Landing legs of a cargo drone are braced by bars, and each joint is a two-piece clamp round both tubes. Design one piece; its partner closes on it across the plane that holds both tube axes. From the point where the axes cross, the 40 mm leg runs on both ways and the 28 mm bar leaves at 76.4° to the leg's upward direction. The bar's end is 26 mm from that point. Each leg carries two such joints about 48 mm apart, with their bars at right angles, and the upper clamp must clear the lower one's band, which is 45 mm across and 40 mm long. Neither thin-walled aluminium tube may be drilled. In a hard landing a leg takes 552 N and spreads, pulling about 140 N along the bar, and the joint must also keep its angle. It works outdoors, in wet grass and grit. The drone has eight such joints, so 16,000 pieces are needed a year.

Undrilled tubes mean holding by friction. The half has a trough for each tube with 2.5 mm walls: a 40 mm band along the leg, and a socket that reaches 72 mm out and so grips 46 mm of bar. Its parting face stands 0.2 mm short of the middle plane, so the screws close on the tubes before the halves meet.

Three M4 clearance holes sit in ears 7.8 mm thick: one behind the leg and one on each side of the bar. At only 1 kN each, the three press the half onto both tubes. Moments about the leg's axis, with the bar's share in the middle of its grip, give the bar (2 × 38.9 − 27.5) / 47.6 = 1.06 kN. That holds 2 × 1060 × 0.15 = 318 N, against 140 N.

A 2.3 mm flange fills the upper corner, which stiffens the angle, and runs 45 mm down beside the leg. Down there its edge lies 23 mm from the leg's axis, 0.5 mm clear of the next clamp's band. Run straight up to the socket, that edge would miss this half's own band by 0.5 mm too: the lower part would add no stiffness there, and the 9 mm long slot between them would be too thin to cast. So from 4 mm below the band the edge slopes in, to 21.5 mm at the band's end, and the two join. The next band starts about 8 mm below this one, so the slope stays clear of it. At 16,000 a year I die cast it in A380. The troughs face the parting plane and everything else is drafted, so only the screw holes are drilled.

CAD program (CadQuery, mm):

```python
"""Tee half A."""

import math
import cadquery as cq

CLAMP_GAP = 0.2  # each half of a split clamp stands this far off the middle


def sin(degrees):
    return math.sin(math.radians(degrees))


def cos(degrees):
    return math.cos(math.radians(degrees))


def tan(degrees):
    return math.tan(math.radians(degrees))


LEG_D = 40
SPLAY = 14
LEG_TILT = math.degrees(math.atan(math.sqrt(2) * tan(SPLAY)))
LEG_RAKE = math.degrees(math.asin(tan(SPLAY) * cos(LEG_TILT)))
BAR_D = 28
TEE_WALL, TEE_BAND, TEE_REACH, TEE_EAR_H, TEE_GUSSET = 2.5, 40, 72, 8, 50


def point(x, y):
    """A place given across and along the leg."""
    return (x * cos(LEG_RAKE) + y * sin(LEG_RAKE), y * cos(LEG_RAKE) - x * sin(LEG_RAKE))


def along_leg(body):
    return body.rotate((0, 0, 0), (0, 0, 1), -LEG_RAKE)


def corner(at):
    return cq.selectors.NearestToPointSelector((*at, 0))


TEE_EARS = [point(-27.5, 0), (40, 21.5), (40, -21.5)]

# The bar leaves along x, the leg runs up toward y
leg = along_leg(
    cq.Workplane("XZ")
    .circle(LEG_D / 2 + TEE_WALL)
    .extrude(TEE_BAND, both=True)
    .intersect(cq.Workplane("XY").rect(80, TEE_BAND).extrude(30, taper=2))
)
bar = (
    cq.Workplane("YZ")
    .circle(BAR_D / 2 + TEE_WALL)
    .extrude(TEE_REACH + 1)
    .intersect(cq.Workplane("XY").rect(2 * TEE_REACH, 80).extrude(30, taper=2))
)

# The flange's edge clears the next clamp from toe to bend, then slopes into this one's band
toe = point(LEG_D / 2 + TEE_WALL + 0.5, -TEE_GUSSET)
bend = point(LEG_D / 2 + TEE_WALL + 0.5, -(TEE_BAND / 2 + 4))
heel = point(LEG_D / 2 - 4, -5)
peak = (38, 27)
outline = [heel, bend, toe, (TEE_REACH - 3, -15), (TEE_REACH - 3, 15), peak, (16, 15)]
flange_plan = (
    cq.Sketch()
    .polygon(outline + outline[:1])
    .vertices(corner(peak))
    .fillet(4)
    .reset()
    .vertices(corner(toe))
    .fillet(3)
    .reset()
    .vertices(corner(bend))
    .fillet(3)
    .reset()
)
flange = cq.Workplane("XY").placeSketch(flange_plan).extrude(2.5, taper=2)

bar_ears = (
    cq.Workplane("XY", origin=(40, 0, 0))
    .placeSketch(cq.Sketch().rect(10, 53).vertices().fillet(4.8).reset())
    .extrude(TEE_EAR_H, taper=2)
)
leg_ear = along_leg(
    cq.Workplane("XY", origin=(-22.5, 0, 0))
    .placeSketch(cq.Sketch().rect(20, 10).vertices().fillet(4.8).reset())
    .extrude(TEE_EAR_H, taper=2)
)

leg_bore = along_leg(cq.Workplane("XZ").circle(LEG_D / 2).extrude(2 * TEE_BAND, both=True))
bar_bore = cq.Workplane("YZ").circle(BAR_D / 2).extrude(TEE_REACH + 2)

casting = (
    leg.union(bar)
    .union(flange)
    .union(bar_ears)
    .union(leg_ear)
    .cut(leg_bore)
    .cut(bar_bore)
    .intersect(
        cq.Workplane("XY", origin=(0, 0, CLAMP_GAP)).box(200, 200, 40, centered=(True, True, False))
    )
)

holes = cq.Workplane("XY").pushPoints(TEE_EARS).circle(4.5 / 2).extrude(TEE_EAR_H + 1)

result = casting.cut(holes)
```
